Two motor leads enter the closed torso of a toy robot through its back wall. This piece fills the opening round them.

- Opening: 6.4 × 2.8 mm through a 1.2 mm wall. The torso's seam splits it across its long side, so each half holds 3.2 mm of it.
- Leads: two, 1.0 mm over the insulation, side by side along the opening. They arrive with plug and motor already attached, so nothing can be threaded over their ends.
- A tug from outside must not pull the piece out of the wall.
- The halves close round it in one movement, after the leads are in.
- Dry; 200,000 a year.

The leads can't be threaded, so they have to go in sideways. Two 1.0 mm holes, 2.6 mm apart, each open to one long edge through a 0.6 mm slit. That calls for something soft, and a thermoplastic elastomer can be moulded like the other plastics.

The plug measures 6.9 × 3.3 mm, 0.5 mm more than the opening each way. Closing the torso halves squeezes it, which shuts the slits and grips the leads; no separate clamp is needed.

A flange 1 mm thick and 8.5 × 4.9 mm lies inside the wall. A pull from outside draws it against the wall instead of through it. The plug passes the 1.2 mm wall and stands 0.8 mm proud outside. The mould parts on top of the flange.

The part in FreeCAD (millimetres):

```python
"""Grommet. The leads go in sideways through its slits. The torso halves squeeze it round them, and its flange takes a pull."""

import math
import FreeCAD as App
import Part
from FreeCAD import Vector

WALL = 1.2
DRAFT = 1.0
LEAD = 1.0
GROMMET, GROMMET_SQUEEZE, GROMMET_FLANGE, GROMMET_SLIT, LEAD_PITCH = (6.4, 2.8), 0.5, 1.0, 0.6, 2.6


def oblong(wide, high, radius, z):
    x, y = wide / 2 - radius, high / 2 - radius
    arcs = [
        Part.makeCircle(radius, Vector(i * x, j * y, z), Vector(0, 0, 1), start, start + 90)
        for i, j, start in ((1, 1, 0), (-1, 1, 90), (-1, -1, 180), (1, -1, 270))
    ]
    edges = []
    for arc, following in zip(arcs, arcs[1:] + arcs[:1]):
        edges.append(arc)
        edges.append(Part.makeLine(arc.valueAt(arc.LastParameter), following.valueAt(following.FirstParameter)))
    return Part.Wire(edges)


def prism(wide, high, radius, z, length, draft):
    """Extrudes an oblong from z, narrowing by the draft; a negative length goes down."""
    inset = abs(length) * math.tan(math.radians(draft))
    near = oblong(wide, high, radius, z)
    far = oblong(wide - 2 * inset, high - 2 * inset, radius - inset, z + length)
    return Part.makeLoft([near, far], True, True)


(wide, high), inside = [v + GROMMET_SQUEEZE for v in GROMMET], -WALL - 0.2
grommet = prism(wide, high, 0.4, inside, WALL + 1, DRAFT)
grommet = grommet.fuse(prism(wide + 1.6, high + 1.6, 0.8, inside, -GROMMET_FLANGE, DRAFT)).removeSplitter()
for x in (-LEAD_PITCH / 2, LEAD_PITCH / 2):
    grommet = grommet.cut(Part.makeCylinder(LEAD / 2, 10, Vector(x, 0, -4)))
    grommet = grommet.cut(Part.makeBox(GROMMET_SLIT, high, 10, Vector(x - GROMMET_SLIT / 2, 0, -4)))

result = grommet.removeSplitter()
Part.show(result)
```
